We need the connecting face on the outlet of a sheet-metal blower, where a soft rubber sleeve takes the air on to the filter. Build rate is 800 a year.

Measure from the middle of the outlet. The passage is 110 x 104 mm. The two walls 110 mm apart are 1.0 mm thick, the two 104 mm apart are 1.5 mm, and all end in one level plane. The 1.5 mm walls run out to ±63 mm along the 110 mm direction.

The sleeve's foot lies on top and measures 154 x 128 mm, the longer side along the 110 mm direction. A sealing bead, 0.5 mm high, runs round it from 2 to 4 mm outside the passage and has to be pressed flat. Four M5 bolts at ±68 and ±40 mm hold the foot. They are put in from above, and nobody can reach a nut underneath.

Pressure is about 600 Pa, or 7 N over the passage. The air is dry room air, upstream of the filter.

The load is only about 7 N, so flatness under the sleeve's bead decides the part. It is a flat plate of S235, laser cut, welded to the ends of the blower's walls and zinc plated.

I take 3 mm. That is stiff enough to back the bead between bolts up to 136 mm apart, and it is three times the 1.0 mm wall, as thick as I want to weld to such sheet.

The opening is 110 x 104 mm, the same as the passage, so the air meets no step and the bead lies wholly on metal. The outline follows the sleeve's foot, 154 x 128 mm, and supports it to the edge.

The four holes are 6.4 mm, for M5 clinch nuts pressed in from below. The bolts can then be driven from above alone, and their pull seats the nuts. At ±68 mm the nuts stand 7.6 mm clear of the 1.0 mm walls.

The model, in CadQuery:

```python
"""Outlet flange."""

import cadquery as cq

CLINCH = {4: 5.4, 5: 6.4, 6: 8.7}
SCROLL_W = 104
OUTLET_Y = (70, 180)
FLANGE_T = 3
OUTLET = (OUTLET_Y[1] - OUTLET_Y[0], SCROLL_W)
FLANGE, FLANGE_SCREWS = (154, 128), (136, 80)

opening = cq.Workplane("XY").rect(*OUTLET).extrude(FLANGE_T).edges("|Z").fillet(2)
screw_holes = (
    cq.Workplane("XY")
    .rarray(*FLANGE_SCREWS, 2, 2)
    .circle(CLINCH[5] / 2)
    .extrude(FLANGE_T)
)

result = (
    cq.Workplane("XY")
    .rect(*FLANGE)
    .extrude(FLANGE_T)
    .edges("|Z")
    .fillet(4)
    .cut(opening)
    .cut(screw_holes)
)
```
